- One of two diagonals that steady the push arm of an angling dozer blade.
- Datum: the kingpin at the arm's rear end. The blade's flat back is 490 mm ahead of it. The arm is 60 mm wide and 80 mm high.
- On the blade the brace must land 329 mm from the arm's centre line, where two bulkheads stand inside the thin back. At its other end it meets the arm's flat side, at the arm's mid-height.
- Cylinders sweep across, 53 mm above that height.
- Loads: up to 14 kN sideways at the kingpin, either way, and about a third of a 4.6 kN m pitching moment.
- The shop's saw cuts mitres up to 60°.
- 400 a year, left and right. Outdoors, with salt.

The brace works as a strut and a tie, and also bends up and down with the arm. A closed tube does both. I take 50 mm square S355 tube with a 6.35 mm wall.

With the arm taken as hinged at the blade, the sideways load puts 14 × 490 / 356 / (2 × sin 40°) = 15 kN along each brace, roughly 15 MPa. Pitching decides the size: a third of 4.6 kN m is 1.5 kN m, or about 120 MPa. The tube reaches 25 mm above mid-height, well under the cylinders.

Set at 40° to the arm, it meets the arm's side 134 mm ahead of the kingpin. The ends are then mitred 40° at the blade and 50° at the arm, both within the saw's range. The centre line is 465 mm long. The tube is symmetrical, so a brace turned over fits the other side, and sawing is the only work before welding.

The model, in CadQuery:

```python
"""Brace. Mitred to the back box at x = 0 and to the arm's side at its far end."""

from math import cos, radians, tan
import cadquery as cq

BOX_X = 110
TUBE_R = 10
BRACE_WALL = 6.35
BRACE, BRACE_ANGLE, BRACE_ROOT = 50, 40, 466
BRACE_L = (BRACE_ROOT - BOX_X) / cos(radians(BRACE_ANGLE))


def box_tube(w, h, wall, x0, x1):
    plane = cq.Workplane("YZ", origin=(x0, 0, 0))
    outer = plane.rect(w, h).extrude(x1 - x0).edges("|X").fillet(TUBE_R)
    inner = (
        plane.rect(w - 2 * wall, h - 2 * wall)
        .extrude(x1 - x0)
        .edges("|X")
        .fillet(TUBE_R - wall)
    )
    return outer.cut(inner)


a = radians(BRACE_ANGLE)

# plan view of the brace between its two mitres, wider than the tube
mitres = (
    cq.Workplane("XY")
    .polyline(
        [
            (-BRACE * tan(a), -BRACE),
            (BRACE_L + BRACE / tan(a), -BRACE),
            (BRACE_L - BRACE / tan(a), BRACE),
            (BRACE * tan(a), BRACE),
        ]
    )
    .close()
    .extrude(BRACE, both=True)
)

result = box_tube(BRACE, BRACE, BRACE_WALL, -BRACE, BRACE_L + BRACE).intersect(mitres)
```
